A hand rivet tool needs a nose tube that carries the rivet's reaction back to the frame. All distances run rearward from its front end.

- Front: takes nosepieces with an M8x1 thread 6 mm long, a 6.6 mm tail and a 12 mm hexagon head that must seat squarely.
- Inside: a jaw case 19.6 mm in diameter slides on the axis. Its nose is an 11 mm flat followed by a 118° cone. The flat lies at 22.4 mm with the tool shut, and the sleeve must stop it at 6.8 mm.
- Rear: screws into an M25x1.5 thread in the aluminium frame, which starts at 67 mm and is 32 mm deep. A lock nut fills 49 to 67 mm and is threaded over its rear 11 mm. Its front 7 mm are bored 26.5 mm, and the sleeve must slide into them as it is set deeper.
- The user must be able to set the sleeve 5 mm deeper.
- Ahead of the nut: at most 30 mm across.
- Load: 12 kN in compression. Outdoor use. 20,000 a year.

Everything here is round and on one axis, so the sleeve is turned from C45 bar and blackened.

The bore is 20 mm, which gives the jaw case 0.2 mm all round. It ends in the drill's own 118° cone, 3.5 mm from the front at the centre. The case's nose has the same cone, so the stop is a broad seat and needs no second boring cut. The M8x1 hole passes through about 5.9 mm of metal at its edge.

The outside is 26 mm, tapering to 17 mm over the first 10 mm to get closer into corners. The sleeve is 91 mm long with thread on the last 40 mm. That engages 24 mm in the frame, and its front 5 mm lie ahead of the nut's own thread, which allows the 5 mm of setting. The weakest place is the thread relief, 22.8 mm outside: 12,000/95 mm² = 126 MPa, modest for this steel.

The model, in CadQuery:

```python
"""Head sleeve."""

from math import radians, tan
import cadquery as cq

SLEEVE_D = 26
SLEEVE_TIP_D = 17
SLEEVE_CONE = 10
SLEEVE_L, SLEEVE_BORE, SLEEVE_WEB = 91, 20, 3.5  # the web ends at the drill's point
SLEEVE_THREAD, SLEEVE_THREAD_L = (25, 1.5), 40  # M25x1.5
NOSE_THREAD = (8, 1)
DRILL_POINT = 118


def slope(angle):
    return tan(radians(angle))


POINT = slope(90 - DRILL_POINT / 2)


def relief(thread):
    """Diameter and width of the groove at the end of an outside thread."""
    d, pitch = thread
    return d - 1.45 * pitch, 1.5 if d < 10 else 2 * pitch


def turn(profile):
    """Revolves a half section, given as (radius, z), about the z axis."""
    return cq.Workplane("XZ").polyline(profile).close().revolve(360, (0, 0, 0), (0, 1, 0))


def stud(thread, shoulder, tip):
    """Half section of an outside thread, from the shoulder over its relief to its chamfered tip."""
    (d, pitch), (neck, width), way = thread, relief(thread), 1 if tip > shoulder else -1
    lead = 0.7 * pitch
    return [(neck / 2, shoulder), (neck / 2, shoulder + way * width), (d / 2, shoulder + way * width),
            (d / 2, tip - way * lead), (d / 2 - lead, tip)]


r, bore, shoulder = SLEEVE_D / 2, SLEEVE_BORE / 2, SLEEVE_THREAD_L - SLEEVE_L
sleeve = (
    turn([(0, 0), (SLEEVE_TIP_D / 2, 0), (r, -SLEEVE_CONE), (r, shoulder), *stud(SLEEVE_THREAD, shoulder, -SLEEVE_L),
          (bore, -SLEEVE_L), (bore, -SLEEVE_WEB - bore * POINT), (0, -SLEEVE_WEB)])
    .faces(">Z").workplane(origin=(0, 0, 0))
    .hole(NOSE_THREAD[0])
)

result = sleeve
```
